The carriage joins a ball nut, a guide and the user's load on a small linear slide. All sizes are from the screw's axis. The nut has a 28 mm body, 32 long, and a flange 10 mm thick, 48 wide and cut flat above and below to 40 high, with six 5.5 mm holes, here bolted with M4, on a 38 mm circle, at 0, 45, 135, 180, 225 and 315° from horizontal. Below, at z = −15, lies a plate 32 mm long and 48 wide with four M4 threads on 20 x 38 mm. The load, 25 kg with 670 N along the travel in motion and 1,350 N at standstill, bolts on with M5 screws on 35 x 38 mm and must pass over frame parts that reach z = 20. To keep the stroke, the carriage may be at most 46 mm long; 1,000 are needed a year.

One block does all three jobs, milled from 6061-T6 bar: 44 mm long, 48 wide and 36 high. Its top is at z = 21, which gives the load 1 mm over the frame.

The 28 mm bore runs through and pilots the nut. It leaves 1 mm of metal at the bottom, where the plate below backs the middle 32 mm. Bore, flange face and underside are cut in one clamping, so the nut sits square and at the right height.

Only the four upper flange holes are used. A 4 mm hole at 225° would reach 13.4 + 2 = 15.4 mm down and break out of the underside.

The screws into the plate go down from the top, through counterbores 17 mm deep that put the heads well below the load. Their 4.5 mm holes let the carriage shift sideways to suit the screw. The load's M5 threads are 10 mm deep, outside the bore.

The model, in CadQuery:

```python
"""Carriage. About the middle of its bore, which runs along x."""

from math import cos, radians, sin, tan
import cadquery as cq

CORNER = 1  # chamfer on the top edges along x
LEAD_IN = 0.5
MOUTH = 0.3  # lead-in of the nut's bore
DRILL_POINT = 140
CLEAR = {3: 3.4, 4: 4.5, 5: 5.5, 6: 6.4}
PITCH = {2: 0.4, 3: 0.5, 4: 0.7, 5: 0.8, 6: 1}
CARRIAGE_L, CARRIAGE_W, CARRIAGE_BELOW = 44, 48, 15
CARRIAGE_ABOVE = 21  # the load's face stands 1 above the frame parts and the nut's flange
CARRIAGE_EDGE, BOLT_MOUTH = 0.4, 0.2  # chamfers round the end faces and the counterbores
LOAD_HOLES, HOLE_ROWS = 35, 38  # M5 for the load: along, across
LOAD_TAP, LOAD_DRILL = 10, 12
BOLT_HOLES, BOLT_CBORE_D = 20, 7.5
BOLT_CBORE_DEPTH = 17
FLANGE_TAP = 7.2
FLANGE_DRILL = 8.4
NUT_D = 28
FLANGE_PCD = 38
FLANGE_ANGLES = (0, 45, 135, 180)


def grid(a, b):
    """The four corners of a hole pattern."""
    return [(i * a / 2, j * b / 2) for i, j in ((-1, -1), (1, -1), (1, 1), (-1, 1))]


def on_flange(angles):
    return [(FLANGE_PCD / 2 * cos(radians(a)), FLANGE_PCD / 2 * sin(radians(a))) for a in angles]


LOAD_SCREWS = grid(LOAD_HOLES, HOLE_ROWS)
CARRIAGE_BOLTS = grid(BOLT_HOLES, HOLE_ROWS)
FLANGE_SCREWS = on_flange(FLANGE_ANGLES)


def point_of(d):
    """Height of a drill's point."""
    return d / 2 / tan(radians(DRILL_POINT / 2))


def hole(*steps, mouth=0, point=False):
    """The room that a hole takes, down from z = 0, in steps of (diameter, depth)."""
    (first, _), (last, deep) = steps[0], steps[-1]
    outline = [(0, 0), (first / 2 + mouth, 0)] + [(first / 2, -mouth)] * bool(mouth)
    for k, (d, depth) in enumerate(steps):
        outline += [(d / 2, -steps[k - 1][1])] * bool(k) + [(d / 2, -depth)]
    outline.append((0, -deep - point * point_of(last)))
    return cq.Workplane("XZ").polyline(outline).close().revolve(360, (0, 0), (0, 1))


def cut(body, room, face, places):
    """Takes a hole's room out of the body, at each place on a face."""
    rooms = face.pushPoints(places).eachpoint(lambda loc: room.val().moved(loc), True)
    return body.cut(rooms)


def plate_outline(width, height, bottom=0):
    """A plate's corners, clockwise, with the two upper ones chamfered."""
    w = width / 2
    return [(-w, bottom), (-w, height - CORNER), (CORNER - w, height), (w - CORNER, height), (w, height - CORNER), (w, bottom)]


def carriage_outline():
    """Across the screw, clockwise."""
    w, low = CARRIAGE_W / 2, -CARRIAGE_BELOW
    upper = plate_outline(CARRIAGE_W, CARRIAGE_ABOVE, low + LEAD_IN)
    return upper + [(w - LEAD_IN, low), (LEAD_IN - w, low)]


carriage = (
    cq.Workplane("YZ")
    .polyline(carriage_outline())
    .close()
    .extrude(CARRIAGE_L / 2, both=True)
    .faces("|X")
    .edges()
    .chamfer(CARRIAGE_EDGE)
)
flange_face = cq.Workplane("YZ", origin=(CARRIAGE_L / 2, 0, 0))
top = cq.Workplane("XY", origin=(0, 0, CARRIAGE_ABOVE))
carriage = cut(carriage, hole((NUT_D, CARRIAGE_L), mouth=MOUTH), flange_face, [(0, 0)])
carriage = cut(carriage, hole((4, FLANGE_TAP), (4 - PITCH[4], FLANGE_DRILL), point=True), flange_face, FLANGE_SCREWS)
carriage = cut(carriage, hole((5, LOAD_TAP), (5 - PITCH[5], LOAD_DRILL), point=True), top, LOAD_SCREWS)
carriage = cut(
    carriage,
    hole((BOLT_CBORE_D, BOLT_CBORE_DEPTH), (CLEAR[4], CARRIAGE_ABOVE + CARRIAGE_BELOW), mouth=BOLT_MOUTH),
    top,
    CARRIAGE_BOLTS,
)

result = carriage
```
